When a random orbital sander is lifted off the work, bearing drag would spin its pad up to 12,000 rev/min; this part holds it back with 80 to 150 N mm and closes the air gap above the pad, so that dust suction is not lost. Taking the flat seat under the housing as datum, the seat spans radii 38.8 to 42 mm on a lip 2.2 mm thick, and the pad's smooth nylon top lies 2.6 mm below, give or take 0.3 mm. This nylon reaches radius 51.4 mm, its dust holes come out to 37.5 mm, and it orbits by 1 mm. Two opposite slots in the lip, 5.2 mm wide and reaching to radius 41.7 mm, lie on the joint between the housing's halves. The part must not turn, nor fall out when the pad is off. It works in wood dust; 100,000 a year.

A steady drag over a gap that varies by 0.3 mm calls for a soft spring with a flat curve. A coned ring between radii 41 and 50 mm does this. It is 0.9 mm high at its edges and, with the 0.5 mm flats there, 1.02 mm thick on the slope. It stands 3.9 mm high when free and is pressed to 2.6 mm, where it bears at radii 41.5 and 49.5 mm. With a modulus of 2600 N/mm², the disc-spring formula gives about 33 N there, and 31 to 33 N over the tolerance. At 49.5 mm and friction of 0.15 that is 245 N mm, 95 too much.

That is a new ring. Kept pressed, acetal loses about 40% of its force in a week, half in 1000 hours, and 60% in 10,000 hours. So the sander stands for a week with its pad on before it leaves the works, which keeps about 2000 of them in store; after a repair with a new ring it needs the same week. The drag is then about 138 to 147 N mm, and 92 to 98 after 10,000 hours, within both limits. A ring 3.6 mm high drags with 178 N mm when new and 107 after the same week, but would miss the lower limit: at the widest gap it drags with only 78 after 1000 hours.

PTFE-filled acetal slides dry on nylon and moulds in one shot. The rim, plus the 1 mm orbit, stays on the pad.

Two 5 mm tabs pass through the slots and stop the ring turning. Their 9 mm heads lie over the lip with 0.6 mm of play, so the ring hangs there without the pad. Pressing the ring tips its section and lowers the heads' inner edges, by up to 0.5 mm. With only 0.3 mm of play they would clamp on the lip and add to the drag. The heads lie inside the bore, so the mould opens straight.

The model, in FreeCAD:

```python
"""Brake ring. z runs up from the sander's working face, so the seat under the housing is at z = 15.1.
Drawn free: the pad plate flattens it by BRAKE_PRESS. Of the PTFE-filled grade, in which it drags with about 245 N mm when new
and 147 N mm after a week under the pad"""

import FreeCAD as App
import Part
from FreeCAD import Vector

SKIRT_Z = 15.3
LIP_R = 38.8
LIP_T = 2
BRAKE_SEAT_Z = 15.1
DISC_T = 1.2
HOOK_T = 1
CUSHION_H = 7.8
PLATE_T = 2.5
PLATE_Z = DISC_T + HOOK_T + CUSHION_H
PAD_TOP = PLATE_Z + PLATE_T
BRAKE_BORE, BRAKE_R, BRAKE_T, BRAKE_PRESS, BRAKE_LAND = 41, 50, 0.9, 1.3, 0.5  # a coned disc spring: when new, 31 N at 1, 33 N at 1.3, 32.5 N at 1.6
BRAKE_FOOT = PAD_TOP - BRAKE_PRESS
BRAKE_RING = [(BRAKE_BORE, BRAKE_SEAT_Z - BRAKE_T), (BRAKE_R - BRAKE_LAND, BRAKE_FOOT), (BRAKE_R, BRAKE_FOOT), (BRAKE_R, BRAKE_FOOT + BRAKE_T),
              (BRAKE_BORE + BRAKE_LAND, BRAKE_SEAT_Z), (BRAKE_BORE, BRAKE_SEAT_Z)]
TAB_X, TAB_W, TAB_HEAD, TAB_Z = (LIP_R + 0.4, BRAKE_BORE + BRAKE_LAND), 5, (1.4, 9, 1.2), SKIRT_Z + LIP_T + 0.6  # the heads dip by up to 0.5 when the ring is pressed

foot = BRAKE_RING[0][1]
profile = Part.makePolygon([Vector(r, 0, z) for r, z in BRAKE_RING + BRAKE_RING[:1]])
ring = Part.Face(profile).revolve(Vector(0, 0, 0), Vector(0, 0, 1), 360)

# two tabs lock between the shells
stem = Part.makeBox(TAB_X[1] - TAB_X[0], TAB_W, TAB_Z + TAB_HEAD[2] - foot, Vector(TAB_X[0], -TAB_W / 2, foot))
head = Part.makeBox(*TAB_HEAD, Vector(TAB_X[0], -TAB_HEAD[1] / 2, TAB_Z))
tab = stem.fuse(head).removeSplitter()

result = ring.fuse(tab).fuse(tab.rotated(Vector(0, 0, 0), Vector(0, 0, 1), 180)).removeSplitter()
Part.show(result)
```
